Design the piece that fixes a 3.2 kg electronics box to a tool's flat frame. The box has an underside of about 140 x 218 mm with four M3 threads at 70 x 184 mm, and its top overhangs to 222 mm long; the frame has four M5 threads at 98 x 242 mm about the same centre, and these bolts must be reached from above with the box in place. A 5 g jolt can pull the box straight off the frame with 157 N, the length may not exceed 280 mm, and we need 300 a year for a dry, clean bay.

The frame bolts lie beyond the box at both ends, so a flat plate with two flanges reaches them. I laser cut it from 3 mm 5052-H32 and conversion coat it. The main area is 140 x 219 mm. The flanges are 118 mm wide and 254 mm over both ends, with 6 mm holes for the M5 bolts. Each bolt's axis is 10 mm clear of the box's top edge, so a driver comes straight down.

The M3 heads are sunk from below to let the plate lie flat. Their cones take 1.7 mm and leave 1.3 mm; 2 mm sheet would leave 0.3 mm.

In the jolt, half of 157 N acts over the 29 mm between M3 screws and frame bolts: 2,280 N·mm. The section through the countersinks has 190 mm³, so the stress is 12 MPa, far below yield.

CAD program (build123d, mm):

```python
"""Baseplate."""

from build123d import *

CORNER_R = 6
M3 = 3
M3_CLEAR = 3.4
SINK = 2.24  # ISO 10642 head, in thread diameters
BASE_W, BASE_D, BASE_T = 140, 219, 3
FLANGE_W, FLANGE_D, FLANGE_R = 118, 254, 1.5
MOUNT_D, MOUNT_X, MOUNT_Y = 6, 98, 242


def corners(dx, dy, y=0):
    return [(i * dx / 2, y + j * dy / 2) for i, j in ((-1, -1), (1, -1), (1, 1), (-1, 1))]


MOUNT_HOLES = corners(MOUNT_X, MOUNT_Y)
BASE_HOLES = corners(70, 184)

with BuildPart() as plate:
    with BuildSketch() as plan:
        RectangleRounded(BASE_W, BASE_D, CORNER_R)
        Rectangle(FLANGE_W, FLANGE_D)
        fillet(plan.vertices().filter_by_position(Axis.X, -FLANGE_W / 2, FLANGE_W / 2), FLANGE_R)
        with Locations(MOUNT_HOLES):
            Circle(MOUNT_D / 2, mode=Mode.SUBTRACT)
    extrude(amount=BASE_T)
    with Locations(Rot(Y=180)), Locations(BASE_HOLES):
        CounterSinkHole(M3_CLEAR / 2, SINK * M3 / 2, counter_sink_angle=90)

result = plate.part
```
